- A robot joint's wire tube turns with the output and carries a magnet ring under a fixed reader. This part ties the reader's plate to the bearing at the tube's top, so that both stay centred.
- Datum: the plate's underside, z upward.
- Plate: 1.5 mm thick, with a 23.12 mm hole.
- Bearing: 21 x 4 mm, from z 0.5 to 4.5. Its outer ring must be free to slide along the axis.
- A bought rubber grommet for an 8 mm hole in a 1.5 mm wall sits above the tube and grips the wires. Its 10 mm lip hangs 1.2 mm below that wall and may not touch the tube, which ends at z 4.5.
- Loads are small: the pull of twisting wires.
- Dry, inside a closed cap. 9,000 a year.

The part is a small cup upside down: a bore for the bearing, and a roof for the grommet. It is turned from 6061-T6 bar, with bore and pilot in one chucking so that they share an axis.

The bore is 21.02 mm, which centres the 21 mm bearing and still lets it slide. Below, a 23 mm pilot enters the plate's hole and leaves 0.06 mm all round for glue. A 27 mm shoulder rests on the plate and sets the height.

The roof's underside is at z 6.5. Under it there is room for the grommet's 1.2 mm lip and another 0.8 mm to the end of the tube. The roof itself is 1.5 mm thick with an 8 mm hole, as the grommet needs. The side wall above the plate is 3 mm thick, which is easy to hold while turning.

CAD program (FreeCAD, mm):

```python
"""Large bearing cup. The plate's underside, the brief's datum, is at z = 36.45 here."""

import math
import FreeCAD as App
import Part
from FreeCAD import Vector

RECESS = 5.5  # a port's recess, which pilots the neighbour's flange
CENTRE_PLAY = 0.02
LOW_POST = 12
MID_POST = 20
BOARD_T = 1.6
COVER_T = 1.5
GROMMET_HOLE = 8
GROMMET_LIP = 1.2
STEADY_UP, STEADY_FLOAT, STEADY_PILOT, STEADY_WALL = 0.5, 0.8, 1, 3  # the bearing at the wire tube's top, and its cup


class joint_size:
    """One size of joint, with the heights that follow from its parts."""

    def __init__(j, seam, gear_l, bearing_w, seal_w, stack, winding, steady_d, steady_w):
        j.steady_d = steady_d
        j.flange_face = -seam - RECESS
        j.ring_face = j.flange_face + 5
        j.seat = j.ring_face + gear_l
        j.motor_floor = j.seat + seal_w + 1
        j.stack_z = j.motor_floor + 1 + winding
        j.shield_z = j.stack_z + stack + winding + 1
        j.deck = j.shield_z + bearing_w + 1.5
        j.board_z = j.deck + LOW_POST
        j.board_top = j.board_z + BOARD_T
        j.cover_z = j.board_top + MID_POST
        j.steady_z = j.cover_z + STEADY_UP
        j.tube_top = j.steady_z + steady_w
        j.roof_z = j.tube_top + STEADY_FLOAT + GROMMET_LIP


LARGE = joint_size(
    seam=70.65,
    gear_l=30.5,
    bearing_w=7, seal_w=4,
    stack=20, winding=4,
    steady_d=21, steady_w=4)


def chamfered(points):
    """The corners of an outline; a third number on a corner is its chamfer."""
    out = []
    for before, p, after in zip(points[-1:] + points[:-1], points, points[1:] + points[:1]):
        if len(p) == 2:
            out.append(p)
        else:
            out += [tuple(p[i] + (q[i] - p[i]) * p[2] / math.dist(p[:2], q[:2]) for i in (0, 1)) for q in (before, after)]
    return out


def outline(points):
    corners = [Vector(x, 0, z) for x, z in chamfered(points)]
    return Part.Face(Part.makePolygon(corners + corners[:1]))


def bearing_cup_section(j):
    """Centres the cover plate on the wire tube's bearing, whose outer ring floats in it; its roof takes the grommet."""
    bore, pilot, edge, seat, top = (j.steady_d + CENTRE_PLAY) / 2, j.steady_d / 2 + STEADY_PILOT, j.steady_d / 2 + STEADY_WALL, j.cover_z + COVER_T, j.roof_z + COVER_T
    return [(bore, j.cover_z, 0.3), (pilot, j.cover_z, 0.3), (pilot, seat), (edge, seat), (edge, top, 1), (GROMMET_HOLE / 2, top), (GROMMET_HOLE / 2, j.roof_z), (bore, j.roof_z)]


j = LARGE
section = bearing_cup_section(j)

result = outline(section).revolve(Vector(0, 0, 0), Vector(0, 0, 1), 360)
Part.show(result)
```
